Parcels lie on this floor, and through it a removable cargo box stands on its vehicle. Datum: the middle of the floor's underside; x forward, in mm.

The box's side walls have their inner faces at y ±448, and its end walls at x ±638. The end walls and a partition at x = 0 are welded to the floor. M6 screws come through the side walls at x ±618, 16 up, and nobody can reach behind them.

The vehicle offers four locating spigots, 30 across, at y ±360 and x −540 and 550, each with a 50 mm shoulder that carries the floor. M8 hand knobs hold it down at y 0, x −355 and 570, on 36 mm pads level with the shoulders. The vehicle's deck lies 6 mm below the floor, and a cover on the deck, under the front half, 4.5 mm below.

The load is 700 N of parcels, spread out. The box is changed often, outdoors. 30 a year.

The span between the welded walls, 638 mm, sets the thickness. Under 700 N spread over 1.14 m², a freely supported strip of 3 mm 5052 sags about 8 mm; in 2 mm it would sag about 28. The turned-up sides hold each half along its other edges too. As a plate on four edges it sags at most about 4 mm in the middle, and clears the cover 4.5 mm below. In 2 mm bending alone would let it sag about 14; the pull in the stretched sheet would hold it to about 5, and it would still touch the cover. So the floor is 3 mm thick, laser-cut and folded.

Both long sides turn up by 30 mm and fit between the side walls at 896 mm over all. These edges stiffen the sheet and carry 8.7 mm holes for clinch nuts, so the corner screws go in from outside alone.

The spigot hole at x 550, y 360 is round and 30.4 mm, with 0.2 mm of play to each side. Four such holes would all locate the box, and it could jam: a floor 20 °C warmer than the vehicle's steel frame is 0.5 mm longer over the 1090 mm between the spigots, and the holes would allow 0.4. So the one at x −540, y 360 is a slot, 30.4 mm wide and 34 long in x, which only keeps the box from turning, and the two at y −360 are 34 mm and locate nothing; the 50 mm shoulders still carry the floor.

Two 11 mm holes pass the hand knobs' M8 threads, with 1.5 mm of play to each side. The rear one, 974 mm from the round hole, can lie 0.7 mm off: 0.5 from the warmth and 0.2 from the spigot's play. A 9 mm hole would allow only 0.5. The knobs' 18 mm hubs still bear on the floor all round.

The model, in build123d:

```python
"""Box floor."""

from build123d import *

DECK_Z = 582  # height of the vehicle's deck over the road
BOX_BACK = -930
BOX_FRONT = 350
BOX_Y = 450
BOX_X, BOX_L = (BOX_BACK + BOX_FRONT) / 2, BOX_FRONT - BOX_BACK
CLEAR = {3: 3.4, 4: 4.5, 5: 5.5, 6: 6.6, 8: 9, 10: 10.2, 12: 12.5}
CLINCH_HOLE = {4: 5.4, 5: 6.4, 6: 8.7}
SHEET = 2
RAIL_Y = 360
BAY_X = (-180, 280)
SEAT_X = (-830, 260)
SEAT_H = 6
REAR_DAMPER_X = -645
FLOOR_Z, FLOOR_T, FLOOR_H, CORNER_SCREWS = DECK_Z + SEAT_H, 3, 30, ((-908, 604), (328, 604))
LATCH_X = (REAR_DAMPER_X, BAY_X[1])
LOW = (Align.CENTER, Align.CENTER, Align.MIN)
SIDEWAYS = Plane.XZ  # sketch in x and z; extrudes to the right
ENDWAYS = Plane.YZ  # sketch in y and z; extrudes forward


def outline(*corners, r=0):
    """A polygon; a third number at a corner is its radius."""
    with BuildSketch() as sketch:
        Polygon(*[c[:2] for c in corners], align=None)
        if sketch.faces()[0].normal_at().Z < 0:
            Polygon(*[c[:2] for c in corners[::-1]], align=None, mode=Mode.REPLACE)
        for c in corners:
            if radius := c[2] if len(c) > 2 else r:
                fillet(sketch.vertices().sort_by_distance(c[:2])[0], radius)
    return sketch.sketch


def folded(t, *corners):
    """Section of bent sheet whose middle runs through the corners; the inner radius is one thickness."""
    line = [Vector(c) for c in corners]
    ways = [(b - a).normalized() for a, b in zip(line, line[1:])]
    left, right = [], []
    for p, a, b in zip(line, ways[:1] + ways, ways + ways[-1:]):
        out = Vector(-a.Y - b.Y, a.X + b.X) * (t / 2 / (1 + a.dot(b)))
        turn = a.cross(b).Z
        radii = (0, 0) if abs(turn) < 1e-9 else (t, 2 * t) if turn > 0 else (2 * t, t)
        left.append(((p + out).X, (p + out).Y, radii[0]))
        right.append(((p - out).X, (p - out).Y, radii[1]))
    return outline(*right, *left[::-1])


def pegs(d, spots, start, end, plane=Plane.XY, mode=Mode.ADD):
    """Cylinders at spots of a plane, from start to end along its normal."""
    with Locations(plane.offset(min(start, end))), Locations(*spots):
        Cylinder(d / 2, abs(end - start), align=LOW, mode=mode)


def holes(d, spots, plane=Plane.XY, start=-2000, end=2000):
    pegs(d, spots, start, end, plane, Mode.SUBTRACT)


t, y = FLOOR_T / 2, BOX_Y - SHEET - FLOOR_T / 2
with BuildPart() as part:
    extrude(ENDWAYS * folded(FLOOR_T, (-y, FLOOR_H), (-y, t), (y, t), (y, FLOOR_H)), BOX_L / 2 - SHEET, both=True)
    holes(CLINCH_HOLE[6], [(x - BOX_X, z - FLOOR_Z) for x, z in CORNER_SCREWS], SIDEWAYS)
    slot, hole = [(x - BOX_X, RAIL_Y) for x in SEAT_X]  # these two locate the box
    holes(30.4, [hole])
    with BuildSketch():
        with Locations(slot):
            SlotOverall(34, 30.4)
    extrude(amount=FLOOR_H, both=True, mode=Mode.SUBTRACT)
    holes(34, [(x - BOX_X, -RAIL_Y) for x in SEAT_X])
    holes(CLEAR[8] + 2, [(x - BOX_X, 0) for x in LATCH_X])  # room for the floor to grow in the sun

result = part.part
```
